Card side of a two-part camera body for a drone, please. Datum is the body's middle: lens toward -y, this half on +x, joint at x 0.

The other half is 20 deep and 33 high at the joint. Its two screw bosses, 3.6 across, stand 0.8 past the joint at y 4, z ±10.5. Screws are 1.7 x 7 with 3.2 mm heads, and must reach at least 4 mm into those bosses' half. The camera board, 30.7 x 22 x 1, has its front at y -5. On its back sits a microSD holder that ends at x 15.2; the card is 11 x 1 and slides out toward +x at y -2.8. A status light shows at y 2.5, z 0. In front is a lens bezel with a 25.5 mm tube and a 27.6 mm flange at y -8.85 to -7.75. A grommet for a 3 mm hole in a 1.05 wall sits at the back, z -4. 50,000 a year.

Card slot, light hole and screws all run along x, so one pull of an injection mould makes them without slides. The material is ABS, with a 1.05 mm wall to suit the grommet.

The outer wall is at x 16.5, just past the card holder. The card's slot is 12 x 1.8 mm, which gives an 11 x 1 card room for the board's play. The status light has a 1.5 mm hole.

The screws are only 7 mm long, so their heads sit deep inside, in 3.6 mm wells that end at x 2.4. That leaves 4.6 mm of screw beyond the joint. Tubes of 5.5 mm surround the wells. At the joint, 3.75 mm recesses take the other half's bosses and line the two up; 1.6 mm of plastic remains under each head.

A block in front of the board and two ribs behind it hold board and bezel once the body is closed. Half of the bezel's opening and half of the lead's hole lie in the joint's edge.

CAD program (FreeCAD, mm):

```python
"""Camera right half. The half with the card slot."""

import math
import FreeCAD as App
import Part
from FreeCAD import Vector

CLEAR = 1.9
HEAD_ROOM = 3.6
BOSS = 3.8
TUBE = 5.5
CAMERA_WIDE, CAMERA_DEEP, CAMERA_WALL = 33, 20, 1.05
CAMERA_SCREW = (4, 10.5)
LEAD_Z = -4
GROMMET_D = 3
BEZEL_R = 12.6
MODULE_Y = -5


def tan(degrees):
    return math.tan(math.radians(degrees))


def peg(d, root, end, at=(0, 0), draft=0.0):
    """A round boss or hole along z, d across at its end and wider toward its root."""
    long = abs(end - root)
    base, axis = Vector(at[0], at[1], root), Vector(0, 0, end - root)
    if draft:
        return Part.makeCone(d / 2 + long * tan(draft), d / 2, long, base, axis)
    return Part.makeCylinder(d / 2, long, base, axis)


def pad(size, root, end, at=(0, 0)):
    """A block or pocket along z, of that size."""
    corner = Vector(at[0] - size[0] / 2, at[1] - size[1] / 2, min(root, end))
    return Part.makeBox(size[0], size[1], abs(end - root), corner)


def camera_cup(side, wall=0.0):
    """One half of the camera's body; with wall, its room."""
    long = CAMERA_WIDE / 2 - wall

    def outline(x, inset):
        y = CAMERA_DEEP / 2 - wall - inset
        z = CAMERA_WIDE / 2 - wall - inset
        return Part.makePolygon([Vector(x, -y, -z), Vector(x, y, -z), Vector(x, y, z), Vector(x, -y, z), Vector(x, -y, -z)])

    cup = Part.makeLoft([outline(0, 0), outline(side * long, long * tan(0.7))], True, True)
    ends = [e for e in cup.Edges if abs(e.CenterOfMass.x - side * long) < 0.01 and abs(e.CenterOfMass.y) < 0.01]
    cup = cup.makeFillet(4 - wall, ends)
    outer = [e for e in cup.Edges if abs(e.CenterOfMass.y) > CAMERA_DEEP / 2 - wall - 0.5 and abs(e.CenterOfMass.x) > 0.1]
    return cup.makeFillet(1.6 - wall, outer)


def across(feature):
    """Lays a feature that was drawn along z along x; its x then points down."""
    return feature.rotated(Vector(0, 0, 0), Vector(0, 1, 0), 90)


def camera_notches():
    """The bezel's seat in front and the lead's way out at the back."""
    seat = peg(2 * BEZEL_R + 0.5, CAMERA_DEEP / 2 - 1.5, CAMERA_DEEP * 3)
    lead = peg(GROMMET_D, CAMERA_DEEP / 2 - 1.5, CAMERA_DEEP * 3, (0, -LEAD_Z))
    return [
        seat.rotated(Vector(0, 0, 0), Vector(1, 0, 0), 90),
        lead.rotated(Vector(0, 0, 0), Vector(1, 0, 0), -90),
    ]


def camera_half(side):
    inside = side * (CAMERA_WIDE / 2 - CAMERA_WALL)
    half = camera_cup(side).cut([camera_cup(side, CAMERA_WALL), *camera_notches()])
    return half.multiFuse([
        across(pad((12, 2.6), inside + side * 0.3, inside - side * 2.8, (0, MODULE_Y - 1.35))),  # between the bezel and the board
        *(across(pad((2, 1.2), inside + side * 0.3, inside - side * 2.5, (z, MODULE_Y + 1.65))) for z in (9, -9)),  # behind the board
    ]).removeSplitter()


def camera_wells(more=0.0):
    return [across(peg(HEAD_ROOM + more, CAMERA_WIDE, 2.4 - more / 2, (s * CAMERA_SCREW[1], CAMERA_SCREW[0]), 0.6)) for s in (1, -1)]


wall = CAMERA_WIDE / 2
screws = [(s * CAMERA_SCREW[1], CAMERA_SCREW[0]) for s in (1, -1)]
core = camera_cup(1, CAMERA_WALL / 2)
tubes = [across(peg(TUBE, wall, 0, at, 0.6)).common(core) for at in screws]
half = camera_half(1).multiFuse(tubes).removeSplitter()
half = half.cut([
    *camera_wells(),
    *(across(peg(CLEAR, 0, 3, at)) for at in screws),
    *(across(peg(BOSS - 0.05, 0, 0.8, at, 6)) for at in screws),
    across(pad((12, 1.8), wall + 1, wall - 2, (0, MODULE_Y + 2.2))),  # microSD card, 11 x 1
    across(peg(1.5, wall + 1, wall - 2, (0, 2.5))),  # status light
])

result = half.removeSplitter()
Part.show(result)
```
